The housing's cladding is two 1 mm stainless shells, 413 mm high, that meet down one side with a 0.5 mm gap. Please design the piece that joins them from inside.

Heights count from the shells' lower edge, widths from the middle of the seam. Each shell has five 5 mm holes for M4 x 6 button-head screws, 8 mm from the seam, at heights from 26.5 to 386.5 in steps of 90. The frame's end plates reach in behind the shells, up to 1.5 and down to 411.5, so stay between them. A circuit board's edge lies 7 mm behind the sheet, and a motor with its mount 6.3 mm behind it, at heights from 100.5 to 170.5. Each shell slides off along the seam's face, away from the seam, and so passes the edge of a deck that lies 5 mm behind the sheet, at heights from 107.5 to 122.5.

The shells come off for service, and nobody can reach behind them. The joint only holds the sheets flush, in dry indoor air. We need 150 a year.

Nobody can hold a nut behind the shells, so the strip itself carries the threads. It is 4 mm thick: that gives each M4 screw one diameter of thread, and leaves 2.3 mm to the motor and 3 mm to the circuit board. Each 6 mm screw gets a plain M4 washer, 0.8 mm thick, under its head. It then ends 4.2 mm behind the sheet, 2.1 mm short of the motor; an 8 mm one would end only 0.1 mm short of it, and would strike the deck as the shell slides off.

The shell that comes off second takes the strip with it. The strip passes the deck with 1 mm to spare, and the tip of the screw at 116.5 with 0.8 mm. Without its washer that tip would end 5 mm behind the sheet, with no clearance to the deck, and the screw would have to come out before the shell slides off. All ten screws have the washer, so it doesn't matter which goes back where.

The strip is 304, like the shells, so it won't rust against them. It is a flat piece with ten holes, so it is cut by laser and then drilled and tapped in a jig. Passivating finishes it.

At 409 mm long it stands 0.5 mm clear of the end plate at either end. It is 32 mm wide, which puts each row of threads midway between the seam and the strip's edge and gives both sheets a band of nearly 16 mm to lie on. The threads sit at the shells' own hole positions. The 5 mm holes in the sheets leave 0.5 mm of play each way round an M4 screw, enough to bring the two edges parallel before tightening.

CAD program (CadQuery, mm):

```python
"""Seam strip. y = 0 is its lower end, 2 mm above the shells' lower edge; z = 0 is the face that lies on the shells."""

import cadquery as cq

BODY_H, BASE_RIM, TOP_RIM = 430, 7, 9
REBATE = 2  # round both end plates; it backs the covers' edges
COVER_GAP = 0.5
COVER_Z = BASE_RIM + COVER_GAP
COVER_H = BODY_H - TOP_RIM - COVER_GAP - COVER_Z
SEAM_SCREW_STEP = 90
STRIP_W, STRIP_T, STRIP_SCREW_Y = 32, 4, 8  # joins the shells on the left
STRIP_Z = COVER_Z + REBATE
STRIP_H = COVER_H - 2 * REBATE
SEAM_SCREW_ZS = [COVER_Z + COVER_H / 2 + k * SEAM_SCREW_STEP for k in range(-2, 3)]
STRIP_HOLES = [(side * STRIP_SCREW_Y, z - STRIP_Z) for z in SEAM_SCREW_ZS for side in (-1, 1)]

result = (
    cq.Workplane("XY")
    .rect(STRIP_W, STRIP_H)
    .extrude(-STRIP_T)
    .translate((0, STRIP_H / 2, 0))
    .cut(cq.Workplane("XY").pushPoints(STRIP_HOLES).circle(4 / 2).extrude(-STRIP_T))
)
```
